- Reinforces the geared end of a jack arm, beside the arm's own 2.5 mm toothed wall.
- Datum: axis of the 10 mm pin through both; 0° points along the arm.
- It drives a toothed arm on a parallel pin 32 mm away, at equal and opposite angles. Over the stroke the line to that pin moves from 174° to 101°.
- Mating teeth: two, at 112.5° and 157.5° from their own arm, an eight-tooth wheel's spacing, module 4, 30° pressure angle, tip radius 19.5 mm, root radius 12 mm.
- The wall is flat up to 20.5 mm along the arm, and to 9.5 mm from the pin axis on the 270° side, where its bend begins.
- Another part passes 5 mm off the wall.
- Estimated force on the mesh: up to 7 kN when the load sits on the saddle's edge, possibly on one tooth.
- It must not shift on the wall.
- 800,000 a year.

Tooth strength grows with width, and there is 5 mm beside the wall. A 4 mm plate of S355 uses most of it, leaves 1 mm clear, and brings the teeth to 6.5 mm with the wall. It is pierced, embossed and blanked from strip. The 7 kN case would overload a single tooth and needs a test.

Three teeth at 90°, 135° and 180° cover the whole 101° to 174° range of the mesh. They are involute, and their tips clear the opposite root by 0.5 mm. The gullets are rounded to 1.2 mm to ease the stress at the root, and a mesh has 0.45 mm of backlash.

A tail runs 20 mm along the arm and stops just before the flat ends. It gives room for projection welds away from the teeth. A flat face would not gather the welding current, and without sound welds the plate could shift. So two domes, 6 mm across and 1.3 mm high, are pressed out of the face that meets the wall (-Z), 14 mm along the arm, one 7 mm to the 90° side and one 5 mm to the 270° side. They collapse in the weld, and the plate comes to lie on the wall. Behind each, the punch leaves a dimple 5 mm across and 1 mm deep. The lower edge is cut off 9.5 mm from the pin, which keeps it off the bend. The bore is 10.2 mm, for a free fit on the pin.

The model, in FreeCAD:

```python
"""Three-tooth plate."""

import FreeCAD as App
import Part
from FreeCAD import Vector
from math import acos, cos, degrees, hypot, radians, sin, tan

PIN_PLAY = 0.2
PIN_X = 16
TEETH, PRESSURE_ANGLE, TIP_R, ROOT_R, BACKLASH = 8, 30, 19.5, 12, 0.45  # module 4 sectors keep the jack upright and the saddle level
TOOTH_R, GULLET_R = 0.5, 1.2
SECTORS = {1: (90, 3), -1: (112.5, 2)}  # each wall's first tooth and count: half a pitch apart, so that one arm serves both sides
PLATE_T, PLATE_L, PLATE_EDGE = 4, 20, 9.5
PIN_D = 10
WELDS, WELD_D, WELD_H = [(14, 7), (14, -5)], 6, 1.3  # domes for projection welding, on the face that meets the wall; they collapse in the weld
DIMPLE_D, DIMPLE_DEPTH = 5, 1  # left by the punch behind each dome, and equal to it in volume

Z = Vector(0, 0, 1)


def upright_edges(shape):
    """The edges that run through the plate's thickness."""
    return [e for e in shape.Edges if e.BoundBox.ZLength > PLATE_T / 2]


def tooth():
    """One involute tooth along +x; its pitch radius is half the distance between the pins."""
    base_r = PIN_X * cos(radians(PRESSURE_ANGLE))

    def involute(r):
        return degrees(tan(acos(base_r / r)) - acos(base_r / r))

    half = 90 / TEETH - degrees(BACKLASH / 4 / PIN_X) + involute(PIN_X)
    flank = [
        Vector(r * cos(radians(half - involute(r))), r * sin(radians(half - involute(r))), -PLATE_T / 2)
        for r in (base_r, PIN_X, TIP_R)
    ]
    mirrored = [Vector(p.x, -p.y, p.z) for p in flank]
    outline = Part.Wire([
        Part.makeLine(Vector(0, mirrored[0].y, -PLATE_T / 2), Vector(0, flank[0].y, -PLATE_T / 2)),
        Part.makeLine(Vector(0, flank[0].y, -PLATE_T / 2), flank[0]),
        Part.Arc(*flank).toShape(),
        Part.makeLine(flank[2], mirrored[2]),
        Part.Arc(mirrored[2], mirrored[1], mirrored[0]).toShape(),
        Part.makeLine(mirrored[0], Vector(0, mirrored[0].y, -PLATE_T / 2)),
    ])
    solid = Part.Face(outline).extrude(Vector(0, 0, PLATE_T))
    tip = [e for e in upright_edges(solid) if e.CenterOfMass.x > PIN_X]
    return solid.makeFillet(TOOTH_R, tip)


def sector(side, back):
    """The hub with that wall's teeth, cut off that far from the pin on the 270° side, where the wall bends."""
    (first, count), one_tooth = SECTORS[side], tooth()
    # turned so that the cylinder's seam vanishes under the first tooth
    hub = Part.makeCylinder(ROOT_R, PLATE_T, Vector(0, 0, -PLATE_T / 2)).rotated(Vector(), Z, first)
    teeth = [one_tooth.rotated(Vector(), Z, first + i * 360 / TEETH) for i in range(count)]
    hub = hub.multiFuse(teeth).removeSplitter()
    # the tooth roots
    roots = [e for e in upright_edges(hub) if hypot(e.CenterOfMass.x, e.CenterOfMass.y) < ROOT_R + 0.1]
    hub = hub.makeFillet(GULLET_R, roots)
    keep = Part.makeBox(3 * TIP_R, 3 * TIP_R, 2 * PLATE_T, Vector(-1.5 * TIP_R, -back, -PLATE_T))
    return hub.common(keep)


side = 1

hub = sector(side, PLATE_EDGE)
web = Part.makeBox(PLATE_L, PLATE_EDGE + ROOT_R, PLATE_T, Vector(0, -PLATE_EDGE, -PLATE_T / 2))
plate = hub.fuse(web).removeSplitter()
corners = [
    e for e in upright_edges(plate)
    if e.CenterOfMass.x > PLATE_L - 0.01 or e.CenterOfMass.y < -PLATE_EDGE + 0.01
]
plate = plate.makeFillet(PLATE_T / 2, corners)
plate = plate.cut(Part.makeCylinder((PIN_D + PIN_PLAY) / 2, 2 * PLATE_T, Vector(0, 0, -PLATE_T)))
for x, y in WELDS:
    plate = plate.cut(Part.makeCylinder(DIMPLE_D / 2, DIMPLE_DEPTH, Vector(x, y, PLATE_T / 2 - DIMPLE_DEPTH)))

# each dome is the part of a ball that stands out of the -Z face
ball_r = (WELD_D**2 / 4 + WELD_H**2) / (2 * WELD_H)
ball = Part.makeSphere(ball_r, Vector(0, 0, ball_r - WELD_H - PLATE_T / 2))
dome = Part.makeCylinder(WELD_D, WELD_D, Vector(0, 0, -PLATE_T / 2 - WELD_D)).common(ball)
for x, y in WELDS:
    plate = plate.fuse(dome.translated(Vector(x, y, 0)))

result = plate.removeSplitter()
Part.show(result)
```
